Gas reaches a flow meter swirling from the pipe bends before it. This element takes the swirl out ahead of the sensor.

- It sits in a 26 mm bore that opens to 27 mm at the inlet, and is loaded and removed from that end.
- Upstream neighbour: a spacer ring, 25.8 mm outside and 21 mm inside.
- Downstream neighbour: a flat disc, 25.8 mm across and 1 mm thick, with 19 holes of 3.2 mm at 4.4 mm pitch. It needs support at its rim, and its holes must stay open to the gas.
- Distance from spacer to disc: 13 mm.
- A wave washer clamps the whole stack with 20 to 60 N.
- No gas may pass round the outside; a 23 x 1.5 mm O-ring is available for this.
- Up to 100 normal L/min of clean, dry air, nitrogen or argon, at up to 10 bar gauge and -10 to 70 °C.
- It is washed from time to time.
- Quantity: 3,000 a year.

Swirl dies out in long, narrow passages, so the gas is split over 37 round channels, 2.2 mm across and 11 mm long. That is five diameters, which an ordinary drill reaches. At 3 mm pitch the channels leave webs of 0.8 mm and stay inside the 21 mm opening of the spacer.

The body is turned from 303 stainless, which machines freely and stands washing, and the channels are then drilled. Its 25.8 mm diameter slides in the 26 mm bore.

The downstream face is recessed 2 mm over 21 mm. The disc then rests on the rim only. Flat against the channels, it would partly block most of them, because its holes have a different pitch.

A groove with a 23.6 mm root holds the O-ring. Between root and bore there is 1.2 mm for a 1.5 mm cord, a squeeze of about 20 %, so the gas has to go through the channels.

CAD program (build123d, mm):

```python
"""Channel element."""

from math import radians, sin
from build123d import *

GROOVE_W = 2.2
STACK_D = 25.8
BORE_D = 21
CHANNEL_L = 13
CHANNEL_RIM = 2
STACK_GROOVE = (23.6, 2, GROOVE_W)  # its O-ring stops gas going round the channels
CHANNEL_D = 2.2
CHANNEL_PITCH = 3


def honeycomb(pitch, rings):
    span = range(-rings, rings + 1)
    return [((i + j / 2) * pitch, j * pitch * sin(radians(60))) for j in span for i in span if abs(i + j) <= rings]


def half_section(points):
    """The half section of a round piece, from (diameter, z) corners."""
    with BuildSketch(Plane.XZ) as section:
        Polygon(*[(d / 2, z) for d, z in points], align=None)
    return section.sketch


CHANNELS = honeycomb(CHANNEL_PITCH, 3)
CHANNEL_PROFILE = [(STACK_D, 0), (STACK_D, CHANNEL_L)]


def turned(profile, grooves=()):
    revolve(half_section([(0, profile[0][1]), *profile, (0, profile[-1][1])]), Axis.Z)
    for root, z, width in grooves:
        revolve(half_section([(root, z), (2 * root, z), (2 * root, z + width), (root, z + width)]), Axis.Z, mode=Mode.SUBTRACT)


with BuildPart() as element:
    turned(CHANNEL_PROFILE, [STACK_GROOVE])
    with Locations((0, 0, CHANNEL_L)):
        Hole(BORE_D / 2, CHANNEL_RIM)
    with Locations(CHANNELS):
        Hole(CHANNEL_D / 2)

result = element.part
```
